An oil separator catches mist from compressed helium, and its oil must trickle back to the compressor's inlet. I need the restrictor for that path.

When no oil is waiting, helium slips through instead. The compressor moves 1.2 g/s and the customer needs 1.0 g/s, so no more than 0.2 g/s may be lost here. Pressure is 18.9 bar absolute ahead of it and 13 bar lower behind. A strainer lies upstream.

It goes into a brass block through an M14 x 1.5 opening, down a 12 mm chamber with a flat floor 32 mm deep. An M5 hole in the floor's centre, about 8 mm long, leads to the gas passage, into which nothing should project. Oil enters from the side, through a 5 mm hole whose edge is 9.5 mm above the floor and must stay open. It must be possible to fit it after the block has been brazed. Yearly need: 300.

The gas loss sets the hole. Helium at 18.9 bar passes about 1.7 g/s per mm², so a 0.4 mm hole loses 0.126 × 0.8 × 1.7 = 0.17 g/s. A hole of 0.5 mm would lose 0.27 g/s, over the limit. With oil in front of it, 13 bar drives about 0.126 mm² × 0.62 × 55 m/s = 0.26 L/min through.

So fine a drill can't go through the full 12 mm. A 2 mm bore comes up from the threaded end and leaves only about 1.7 mm for the jet, which is drilled from the head.

The insert is turned from 7 mm hexagon brass C360. The hexagon leaves room for a socket spanner in the 12 mm chamber. Its head is 5 mm high and stays 4.5 mm clear of the oil inlet. The M5 thread is 7 mm long and ends inside the M5 hole. A relief under the head lets it seat flat on the floor.

The part in CadQuery (millimetres):

```python
"""Drain orifice."""

import math
import cadquery as cq

M5 = (5, 0.8)
DRILL_POINT = 140
ORIFICE_HEX, ORIFICE_HEAD, ORIFICE_THREAD, ORIFICE_BORE = 7, 5, 7, 2
DRAIN_JET = 0.4
JET_L = 2


def turn(*profile):
    """Revolves corners (radius, z) about z."""
    return cq.Workplane("XZ").polyline(profile).close().revolve(360, (0, 0, 0), (0, 1, 0))


def drill_tip(d):
    return d / 2 / math.tan(math.radians(DRILL_POINT / 2))


def relief(size):
    """Depth and width of the groove that a thread ends in."""
    return round(0.7 * size[1], 1), round(2 * size[1], 1)


def male_thread(size, shoulder, tip):
    """Corners of a thread, from its relief at the shoulder to its chamfered tip."""
    r, (deep, wide) = size[0] / 2, relief(size)
    start = shoulder + math.copysign(wide, tip - shoulder)
    return [(r - deep, shoulder), (r - deep, start), (r, start), (r, tip - math.copysign(deep, tip - shoulder)), (r - deep, tip)]


def hexagon(across, z0, z1):
    """A hexagon with chamfered corners; it is a part's first feature."""
    r, corner, edge = 0.49 * across, 0.59 * across, 0.05 * across
    prism = cq.Workplane("XY", origin=(0, 0, z0)).polygon(6, across / math.cos(math.pi / 6)).extrude(z1 - z0)
    return prism.intersect(
        turn((0, z0), (r, z0), (corner, z0 + edge), (corner, z1 - edge), (r, z1), (0, z1))
    )


jet = DRAIN_JET
bore_end = ORIFICE_HEAD - JET_L

thread = turn((0, 0), *male_thread(M5, 0, -ORIFICE_THREAD), (0, -ORIFICE_THREAD))  # M5
drill = turn(
    (0, -ORIFICE_THREAD),
    (ORIFICE_BORE / 2, -ORIFICE_THREAD),
    (ORIFICE_BORE / 2, bore_end),
    (0, bore_end + drill_tip(ORIFICE_BORE)),
)

result = (
    hexagon(ORIFICE_HEX, 0, ORIFICE_HEAD)
    .union(thread)
    .cut(drill)
    .cut(cq.Workplane("XY").circle(jet / 2).extrude(ORIFICE_HEAD))
)
```
